A drone's motor hangs on a plate under the end of a square carbon tube, 22 mm wide inside with 1.5 mm walls. The tube needs something inside its floor for the plate's two M3 screws to hold in. Measured along the tube from the motor's axis, the screws are 50 mm inboard and 39 mm outboard, and the tube ends 46 mm outboard; its end may be notched. A 28 x 12 mm slot in the floor, centred 30 mm inboard, must stay open for the motor's plugs. The motor turns the plate with up to 1.4 N m, and a hard landing pulls down with 30 N. Yearly need: 360 pieces, used outdoors.

Carbon walls of 1.5 mm hold no thread, so the screws need metal behind them. The loads are light: 1.4 N m over screws 89 mm apart is 16 N sideways on each. A flat strip of aluminium 6061, 4.76 mm thick, gives M3 more than nine turns of thread.

Flat parts suit laser cutting, and the two threads are drilled and tapped afterwards in a jig. The strip is 21.6 mm wide, which leaves 0.2 mm a side for glue. It reaches from 57 mm inboard to the tube's end.

Two ears, 3 mm long and as wide as the tube outside, stop in notches at the end. They set the screw holes in line without measuring, deep inside a tube where nobody can see them. The plug slot is repeated in the strip, and a second window, 38 x 14 mm, takes out weight above the motor.

CAD program (CadQuery, mm):

```python
"""Tip insert. It slides in on the tube's floor until its ears stop in the notches; the motor plate's screws hold it while the glue sets."""

import cadquery as cq

ROTOR_R = 600
ARM, ARM_WALL = 25, 1.5
ARM_TIP = 646
ARM_BORE = ARM - 2 * ARM_WALL
PLATE_SCREWS = (-50, 39)
HATCH_X, HATCH = -30, (28, 12)  # over the motor plate; the bullet plugs come out through it
TIP_WINDOW_X, TIP_WINDOW = 9, (38, 14)
INSERT_IN, INSERT_OUT, INSERT_W, INSERT_T, INSERT_EAR = -57, ARM_TIP - ROTOR_R, ARM_BORE - 0.4, 4.76, 3


body = (
    cq.Workplane("XY", origin=(INSERT_IN, 0, 0))
    .box(INSERT_OUT - INSERT_IN, INSERT_W, INSERT_T, centered=(False, True, False))
    .edges("|Z and <X")
    .fillet(4)
)

ears = cq.Workplane("XY", origin=(INSERT_OUT - INSERT_EAR, 0, 0)).box(
    INSERT_EAR, ARM, INSERT_T, centered=(False, True, False)
)

openings = (
    cq.Workplane("XY")
    .pushPoints([(HATCH_X, 0)])
    .slot2D(*HATCH)
    .pushPoints([(TIP_WINDOW_X, 0)])
    .slot2D(*TIP_WINDOW)
    .pushPoints([(x, 0) for x in PLATE_SCREWS])
    .circle(3 / 2)
    .extrude(INSERT_T)
)

result = body.union(ears).cut(openings)
```
